Please design the body-side half of a drone arm's folding joint. The arm folds down 90 degrees by hand and locks for flight.

Datum: the tube's axis and the plane of two 4 mm cross pins, the lock pin 16 above the axis and the pivot 16 below.

- Your half joins a 42 x 1.2 tube that ends 6.5 behind the plane.
- The arm's half is 13.9 wide at the lock pin. At the pivot it is 16.5, plus a rubber washer each side, 1.5 thick, to be squeezed to 1.25.
- Pin head and clip need 28 over the outside.
- The lock pin has a flat, 1.4 from its axis, facing the tube. A 1.5 spring pin against it, 12 from the middle on the side to which the lock pin is drawn out, keeps it captive.
- The wires' bush snaps into a 19 mm hole in a 3 mm wall.
- A 4 mm rivet, 14 behind the plane, holds a stop below.

Rating 15 N m, outdoors; rain must drain. 240 a year.

Fifteen newton metres over 32 mm between the pins is 469 N at each level, or 234 N a lug. The piece is 7075-T6, turned for the parts that fit the tube and then milled from the open end to leave four lugs.

The upper lugs start 7.05 from the middle, for 0.1 of play each side. The lower ones start at 9.5, which squeezes the washers to 1.25, and a chamfer leads these in. All end at 14. The thinner lower lugs, 4.5 mm, see 469 / (2 x 4.5 x 4) = 13 MPa under the pin. Both pin holes are reamed, as slack there would rock the arm.

A spigot of 39.4, 15 long, enters the tube with 0.1 for glue all round, and four rivets back the bond. The 3 mm web has the 19 mm bore for the bush and two 2.5 mm drains. A 1.5 mm hole beside the lock pin's bore, 2.25 from its axis, takes the keeper.

The part in CadQuery (millimetres):

```python
"""Hinge fork. z runs along the tube towards the arm, x points down (the lock pin is at x = -16), and the lock pin is drawn out towards +y."""

import math

import cadquery as cq

GLUE_GAP = 0.2
LEAD_IN = 0.5
TUBE_D, TUBE_WALL, STUB_WALL = 42, 0.6, 1.2
SPIGOT_D, FORK_SPIGOT_D = (TUBE_D - 2 * wall - GLUE_GAP for wall in (TUBE_WALL, STUB_WALL))
HINGE_FLANGE, HINGE_SPIGOT, HINGE_WEB, HINGE_WALL = (5.2, 6.5), 21.5, 8.2, 1.6  # distances from the pins' plane, but the last is the spigot's wall in the arm's half; 1.0 of it is left here
HINGE_HEAD_D, HINGE_BORE, KNUCKLE_R, PIN_Z = 51, 19, 5, 16
FORK_Y = (7.05, 14)
PIVOT_FORK_Y = (9.5, 14)
FOLD_STOP_RIVET_X = 14
PIN_D = 4
ARM_RIVET_X, ARM_RIVET_HOLE, ARM_RIVET_ANGLES = 16, 2.5, (45, 135, 225, 315)
FORK_DRAINS = [(-17, 0), (17, 0)]  # the lower one lets rain out of the stub
LOCK_FLAT, KEEPER_PIN, KEEPER_Y = 1.4, (1.5, 10), 12  # a spring pin in the fork rides on a flat of the lock pin and keeps it captive
RIVET_HOLE = 4.1


def both(size):
    return (-size / 2, size / 2)


def hinge_blank(spigot):
    """Turned outline of a hinge half: z along the tube, the pins' plane at z = 0."""
    inner, r = SPIGOT_D / 2 - HINGE_WALL, spigot / 2
    return [(HINGE_BORE / 2, -HINGE_WEB), (inner, -HINGE_WEB), (inner, -HINGE_SPIGOT), (r - 0.4, -HINGE_SPIGOT), (r, 0.4 - HINGE_SPIGOT), (r, -HINGE_FLANGE[1]),
            (TUBE_D / 2, -HINGE_FLANGE[1]), (TUBE_D / 2, -KNUCKLE_R), (HINGE_HEAD_D / 2, -KNUCKLE_R), (HINGE_HEAD_D / 2, KNUCKLE_R), (HINGE_BORE / 2, KNUCKLE_R)]


cleared = (
    cq.Workplane("XY", origin=(0, 0, -HINGE_FLANGE[0]))
    .circle(HINGE_HEAD_D)
    .pushPoints([(-PIN_Z, y) for y in both(sum(FORK_Y))])
    .rect(2 * KNUCKLE_R, FORK_Y[1] - FORK_Y[0])
    .pushPoints([(PIN_Z, y) for y in both(sum(PIVOT_FORK_Y))])
    .rect(2 * KNUCKLE_R, PIVOT_FORK_Y[1] - PIVOT_FORK_Y[0])
    .extrude(2 * TUBE_D)
)

diagonal = KNUCKLE_R * math.sqrt(0.5)
knuckle = (
    cq.Workplane("XZ")
    .moveTo(PIN_Z, KNUCKLE_R)
    .threePointArc((PIN_Z + diagonal, diagonal), (PIN_Z + KNUCKLE_R, 0))
    .lineTo(PIN_Z + 2 * KNUCKLE_R, 0)
    .lineTo(PIN_Z + 2 * KNUCKLE_R, 2 * KNUCKLE_R)
    .lineTo(PIN_Z, 2 * KNUCKLE_R)
    .close()
    .extrude(TUBE_D, both=True)
)

pins = cq.Workplane("XZ").pushPoints([(-PIN_Z, 0), (PIN_Z, 0)]).circle(PIN_D / 2).extrude(TUBE_D, both=True)

fork = (
    cq.Workplane("XZ")
    .polyline(hinge_blank(FORK_SPIGOT_D))
    .close()
    .revolve(360, (0, 0, 0), (0, 1, 0))
    .cut(cleared)
    .cut(knuckle)
    .cut(knuckle.mirror("YZ"))
    .cut(pins)
)

arm_rivet = cq.Workplane("YZ", origin=(0, 0, -ARM_RIVET_X)).circle(ARM_RIVET_HOLE / 2).extrude(TUBE_D)
for angle in ARM_RIVET_ANGLES:
    fork = fork.cut(arm_rivet.rotate((0, 0, 0), (0, 0, 1), angle))

KEEPER_OFF = LOCK_FLAT + 0.1 + KEEPER_PIN[0] / 2
keeper = (
    cq.Workplane("YZ", origin=(-PIN_Z - KNUCKLE_R, KEEPER_Y, -KEEPER_OFF))  # on the fork's upper lug
    .circle(KEEPER_PIN[0] / 2)
    .extrude(2 * KNUCKLE_R)
)
drains = cq.Workplane("XY", origin=(0, 0, -HINGE_WEB)).pushPoints(FORK_DRAINS).circle(ARM_RIVET_HOLE / 2).extrude(HINGE_WEB)
fold_stop_rivet = cq.Workplane("YZ", origin=(0, 0, -FOLD_STOP_RIVET_X)).circle(RIVET_HOLE / 2).extrude(TUBE_D)

mouth = PIVOT_FORK_Y[0] + LEAD_IN  # leads the friction washers in
lead_in = (
    cq.Workplane("YZ")
    .polyline([(-mouth, KNUCKLE_R), (mouth, KNUCKLE_R), (mouth - 1, KNUCKLE_R - 1), (1 - mouth, KNUCKLE_R - 1)])
    .close()
    .extrude(TUBE_D)
)

result = fork.cut(keeper).cut(drains).cut(fold_stop_rivet).cut(lead_in)
```
